- Pivot for a folding row of plate tines on a wire floor.
- Datum: the axis of a floor rib (3.5 mm wire), below the row's 3 mm turning wire. That wire crosses at 90°, 7.5 mm up.
- A second 3.5 mm wire runs parallel to the turning wire, 10 mm to the front and 3.2 mm below datum, under the rib.
- All three wires have a 0.3 mm coat.
- The row folds to the rear. A folded 2.8 mm tine then lies beside the rib: its near face, coated, is 5.4 mm from the rib's axis 14 mm behind the turning wire, and 4.5 mm at 17 mm.
- Loads: 30 N down, 15 N fore and aft.
- The row must pull out by hand while the pivot stays on the floor.
- 75 °C alkaline water.
- 400,000 a year.

Three snaps in one small part call for acetal, injection moulded in a two-part mould.

The front wire is so close that only 1 mm is left between the spine's seat and the legs that hook under it. So the jaws for the rib go behind the spine. They are 7 mm long and hang from a stiff arch. There the folded tine passes just above the back, but it would clear the 8.8 mm wide arch by only 0.2 mm, so both taper toward 6.4 mm at their end.

The throats set the order of release: 2.6 mm for a coated spine of 3.6 mm, but 2.1 mm for coated floor wires of 4.1 mm. The spine lets go first; I expect around 15 N, to be tested.

Thin snap jaws would open under the fore-and-aft push. Two stiff cradles beside them take it, with 0.2 mm of room each side: 7.5 N × 1.85 mm, from the spine's axis down to the cradle's floor, on 1.9 mm³ is 7 MPa. The 30 N down goes through the back straight onto the rib.

The model, in CadQuery:

```python
"""Short clip."""

from math import radians, sqrt, tan
import cadquery as cq

THIN = 3.0
RIB = 3.5
COAT = 0.3  # fused polyamide, 0.25 to 0.4 thick; the mouldings leave room for it
SEAT = COAT + 0.05  # room a side on bare wire where a moulding rests on it
SPRUNG = COAT / 2  # the same where a sprung jaw presses on the coat
RUN = COAT + 0.2  # the same where a wire turns, or slips between stiff faces
SPINE_BARB = 0.5
RIB_BARB = 1
DRAFT = 0.7
SINK = 0.28  # crossed wires sink about 0.5 into each other as they are welded; less is drawn
HIGH = 32.5
SPINE_Z = 40
SHORT_REACH = 10  # from a spine to the post or cross rib that locates its mouldings
CLIP_W, CLIP_WAIST, CLIP_T, CLIP_LEG, CLIP_JAW = 9.4, 6.4, 1.8, 2.2, 1.35
CLIP_Z, CLIP_SPINE_Z = RIB / 2 + SEAT, SPINE_Z - HIGH
ARCH_Z, ARCH_W, GRIP_Y, GRIP_L = (6, 8.5), 8.8, 10.5, 7  # the arch from which the long rib's jaws hang, and their middle and length
ARCH_L = GRIP_L + 2 * (1 + CLIP_T)


def keyhole(d, barbs, depth, way=1):
    """A snap seat for a wire: from its root past the barbs to the lead-in, which opens along `way`."""
    seat, throat = d / 2 + SPRUNG, d / 2 + COAT - barbs
    barb = sqrt((d / 2 + SEAT)**2 - throat**2)
    half = [(seat + depth * tan(radians(DRAFT)), -depth), (seat, barb), (throat, barb), (throat, barb + 0.6), (seat + 0.5, barb + 2.8)]
    return [(u, way * v) for u, v in half + [(-u, v) for u, v in reversed(half)]]


reach, jaw_y = SHORT_REACH, -GRIP_Y  # its jaws lie behind the spine
top = CLIP_Z + CLIP_T
edge, grip = CLIP_W / 2, ARCH_W / 2 - 0.2
tail = jaw_y - ARCH_L / 2

# legs that hook under the cross rib; and the back
back = cq.Workplane("XY", origin=(0, tail, CLIP_Z)).box(
    CLIP_W, reach + CLIP_Z + CLIP_LEG + 1 - tail, CLIP_T, centered=(True, False, False))
legs = (
    cq.Workplane("XY", origin=(0, reach, top))
    .pushPoints([(-edge + CLIP_LEG / 2, 0), (edge - CLIP_LEG / 2, 0)])
    .rect(CLIP_LEG, 2 * (CLIP_Z + CLIP_LEG))
    .extrude(-(top + RIB + 3.9), taper=DRAFT)
)
body = back.union(legs)

# for the spine: barbed jaws between two stiff cradles, which take the plates' sideways push
seat, wide = THIN / 2 + RUN, THIN / 2 + SPRUNG + CLIP_JAW + 0.1
jaws = (
    cq.Workplane("XY", origin=(0, 0, top))
    .rect(2 * CLIP_Z, 2 * wide)
    .extrude(CLIP_SPINE_Z + 3.3 - top, taper=DRAFT)
)
cradle = (
    cq.Workplane("YZ", origin=(0, 0, CLIP_SPINE_Z))
    .polyline([(-seat, -THIN / 2 - SEAT), (seat, -THIN / 2 - SEAT), (seat + 0.1, 3), (-seat - 0.1, 3)])
    .close()
    .extrude(CLIP_W, both=True)
)
cradles = (
    cq.Workplane("XY", origin=(0, 0, top))
    .pushPoints([(-(edge + CLIP_Z + 1) / 2, 0), ((edge + CLIP_Z + 1) / 2, 0)])
    .rect(edge - CLIP_Z - 1, CLIP_W)
    .extrude(CLIP_SPINE_Z + 1.5 - top, taper=DRAFT)
    .cut(cradle)
)
body = body.union(jaws).union(cradles)

# arch, and the jaws for the long rib that hang from it
arch = (
    cq.Workplane("XY", origin=(0, jaw_y, top))
    .rect(ARCH_W, ARCH_L)
    .extrude(ARCH_Z[1] - top, taper=DRAFT)
)
hollow = cq.Workplane("XY", origin=(0, jaw_y, CLIP_Z)).box(
    2 * CLIP_W, GRIP_L + 2, ARCH_Z[0] - CLIP_Z, centered=(True, True, False))
body = body.union(arch).cut(hollow)

# waist, past which the tines fold
start = jaw_y - GRIP_L / 2
end = start - 8
waist = (
    cq.Workplane("XY", origin=(0, 0, -8))
    .polyline([(edge + 0.3, start + 0.5), (CLIP_WAIST / 2, start - 3), (CLIP_WAIST / 2, end + 2), (edge + 0.3, end)])
    .close()
    .extrude(18, taper=-DRAFT)
)
body = body.cut(waist).cut(waist.mirror("YZ"))

tines = (
    cq.Workplane("XY", origin=(0, jaw_y, ARCH_Z[0]))
    .rect(2 * grip, GRIP_L)
    .extrude(-(ARCH_Z[0] + 4.4), taper=DRAFT)
)
body = body.union(tines)

# the snap seats for the spine, the long rib and the cross rib, each open through the clip's back
spine_seat = (
    cq.Workplane("YZ", origin=(0, 0, CLIP_SPINE_Z))
    .polyline(keyhole(THIN, SPINE_BARB, CLIP_SPINE_Z - CLIP_Z + 0.5))
    .close()
    .extrude(CLIP_Z, both=True)
)
rib_seat = (
    cq.Workplane("XZ", origin=(0, jaw_y, 0))
    .polyline(keyhole(RIB, RIB_BARB, ARCH_Z[1] + 0.5, -1))
    .close()
    .extrude(GRIP_L / 2, both=True)
)
body = body.cut(spine_seat).cut(rib_seat)
for side in (-1, 1):
    cross_seat = (
        cq.Workplane("YZ", origin=(side * (edge - CLIP_LEG), reach, SINK - RIB))
        .polyline(keyhole(RIB, RIB_BARB, 14, -1))
        .close()
        .extrude(side * 5)
    )
    body = body.cut(cross_seat)

result = body
```
